- Carries a free-running Ø130 disc close to the turf and lifts it on command.
- Datum: pivot at (0, 0); y backward, z up; the arm swings in this plane.
- Pivot pin: spigot Ø10, 4.5 long, flange Ø20, clamped by an M6 screw and washer.
- Disc axle: M6 shoulder screw and nut at (89, −148).
- Lifting rod: Ø8, square to the plane, at (−29, −125) with the disc down. An actuator that swings freely pulls it back and up to lift. While it rests, the disc must be free to rise by 14 degrees over bumps.
- Loads: 133 N forward on the disc axle when it snags in reverse, which puts 375 N on the rod; 50 N sideways on the disc's lowest edge.
- Paint and water. 3,000 a year.

**One slot does two jobs.** It is an arc round the pivot, 128 mm in radius and 14 degrees long. Its rear end lies on the rod, so the rod lifts the arm; a bump lifts the arm off the rod. At 8.6 mm wide it has 0.6 mm of play, or about 0.4 mm once it is coated.

**Flat plate.** All holes lie in one plane, so the arm is laser-cut from 5 mm 6061-T6, with no bend. Only the pivot hole is reamed, since the pin has to stand true there. The axle hole is kept to Ø6.2 so that the axle's shoulder has a seat.

**Strength.** In its own plane the L is about 50 mm wide and hardly loaded; the rod presses on the slot with 375 / (8 x 5) = 9 MPa. Sideways decides: 50 N x 213 mm at the pivot hole gives about 70 MPa. At least 9 mm of metal stay round the slot.

Powder coat protects it from paint and water. The pivot and axle holes are masked, with both faces round them to Ø22 and Ø14: 0.08 mm of coat would narrow the reamed hole to Ø9.84, too tight for the pin, and coat under a clamped face creeps and lets the screw go slack.

The model, in CadQuery:

```python
"""Disc arm. Flat in the robot's y and z, which are its x and y. The origin lies at floor height under the disc axle, so the brief's pivot is at (-89, 217)."""

import math
import cadquery as cq

DISC_Z = 69
LINK_T = 5
PIN_D = 10
PIVOT, CROSS, ROD_D = (-89, 217), (-118, 92), 8
FLOAT = 14


def slope(run, rise):
    return math.degrees(math.atan2(run, rise))


def around_pivot(radius, angle):
    a = math.radians(angle)
    return (PIVOT[0] + radius * math.cos(a), PIVOT[1] + radius * math.sin(a))


LINK_OUTLINE = [(-103, 231, 8), (-126, 213, 8), (-168, 84, 9), (21, 45, 22), (21, 87, 18), (-93, 123, 4), (-72.5, 231, 14)]  # y, z, radius

arm = cq.Workplane("XY").polyline([p[:2] for p in LINK_OUTLINE]).close().extrude(LINK_T)
for y, z, radius in LINK_OUTLINE:
    arm = arm.edges(cq.selectors.NearestToPointSelector((y, z, LINK_T / 2))).fillet(radius)

pin_hole = cq.Workplane("XY").moveTo(*PIVOT).circle(PIN_D / 2).extrude(LINK_T)
axle_hole = cq.Workplane("XY").moveTo(0, DISC_Z).circle(6.2 / 2).extrude(LINK_T)  # close, so that the axle's shoulder has a seat

start = slope(CROSS[1] - PIVOT[1], CROSS[0] - PIVOT[0])
middle, end = start - FLOAT / 2, start - FLOAT
inner = math.dist(PIVOT, CROSS) - (ROD_D + 0.6) / 2
outer = math.dist(PIVOT, CROSS) + (ROD_D + 0.6) / 2
slot = (
    cq.Workplane("XY")
    .moveTo(*around_pivot(outer, start))
    .threePointArc(around_pivot(outer, middle), around_pivot(outer, end))
    .tangentArcPoint(around_pivot(inner, end), relative=False)
    .threePointArc(around_pivot(inner, middle), around_pivot(inner, start))
    .tangentArcPoint(around_pivot(outer, start), relative=False)
    .close()
    .extrude(LINK_T)
)

result = arm.cut(pin_hole).cut(axle_hole).cut(slot)
```
